- Closes the front of a flooded, foam-filled float body on an underwater hull-cleaning cart.
- Datum: x forward from the cart's origin, y from its centre line, z up from the bottom plate's upper face.
- Deck above at z = 188. The band follows the deck's edge: sides at y = ±372, then from x = 494 a line 54° inward to a flat nose at x = 604. The edge is rounded R330 at the sides and R12 at the nose.
- It starts on both sides at cross walls whose front faces lie at x = 275.
- Two lengthwise walls meet the nose from inside at |y| = 100 to 103, making three bays. Air under the deck must escape from each as the body floods.
- A bar welded inside the nose at the lower edge, y = ±75, brings in part of a steering load of 2,300 N, or 3,100 N for moments.
- Sea water, knocks against quays. 10 a year.

The band has to follow a given outline, carry welds along its upper edge and let air out. I use one strip of 3 mm 5052, which welds well and stands sea water. It is laser-cut 188 mm high and about 1.2 m long.

The two R12 corners turn only 36° each and are folded on the brake. The R330 sweeps are rolled. One strip from cross wall to cross wall avoids joints in the nose, where the knocks come.

Each bay gets its own 10 mm vent, at y = −150, 0 and 150, so that no air has to find its way past the lengthwise walls. The centres lie 10 mm below the upper edge: high enough to leave little air, with 5 mm of metal left for the deck's weld. The vents are drilled after forming and their mouths broken by 0.3 mm.

The model, in FreeCAD:

```python
"""Nose band."""

import FreeCAD as App
import Part
from FreeCAD import Vector
from math import radians, tan

DEPTH = 194
WALL = 3
ROOM = DEPTH - 2 * WALL
NOSE, BEAM = 604, 372
NOSE_KNEE, NOSE_TURN = 494, 54
SWEEP_R = 330
CORNER_R = 12
WELL_L = 204
SIDE_WELL = (170, 264)
VENT_D = 10
NOSE_VENTS, NOSE_VENT_DROP = (-150, 0, 150), 10  # close under the deck
EDGE_BREAK = 0.3  # chamfer of the vents' outer mouths; the strip's cut edges are drawn square, and those that a hand meets are broken by as much before painting

NOSE_Y = BEAM - (NOSE - NOSE_KNEE) * tan(radians(NOSE_TURN))
WELL_END = WELL_L / 2 + WALL
BAND_START = SIDE_WELL[0] + WELL_END


def plan(inset=0):
    """The nose end of the body's outline seen from above, raised to the height of the band."""
    knee_x = NOSE_KNEE - inset * tan(radians(NOSE_TURN / 2))
    nose_y = NOSE_Y - inset * tan(radians((90 - NOSE_TURN) / 2))
    half = [(BAND_START, -(BEAM - inset)), (knee_x, -(BEAM - inset)), (NOSE - inset, -nose_y)]
    points = [Vector(x, y, 0) for x, y in half + [(x, -y) for x, y in half[::-1]]]
    body = Part.Face(Part.makePolygon(points + points[:1])).extrude(Vector(0, 0, ROOM))

    def uprights(x):
        return [e for e in body.Edges if e.BoundBox.ZLength > ROOM - 1 and abs(e.CenterOfMass.x - x) < 0.1]

    body = body.makeFillet(SWEEP_R - inset, uprights(knee_x))
    return body.makeFillet(CORNER_R - inset, uprights(NOSE - inset))


vents = []
for y in NOSE_VENTS:
    at, along = Vector(NOSE, y, ROOM - NOSE_VENT_DROP), Vector(-1, 0, 0)
    hole = Part.makeCylinder(VENT_D / 2, WALL + 1, at, along)
    mouth = Part.makeCone(VENT_D / 2 + EDGE_BREAK, VENT_D / 2, EDGE_BREAK, at, along)
    vents.append(hole.fuse(mouth))

band = plan().cut(plan(WALL))
for vent in vents:
    band = band.cut(vent)

result = band
Part.show(result)
```
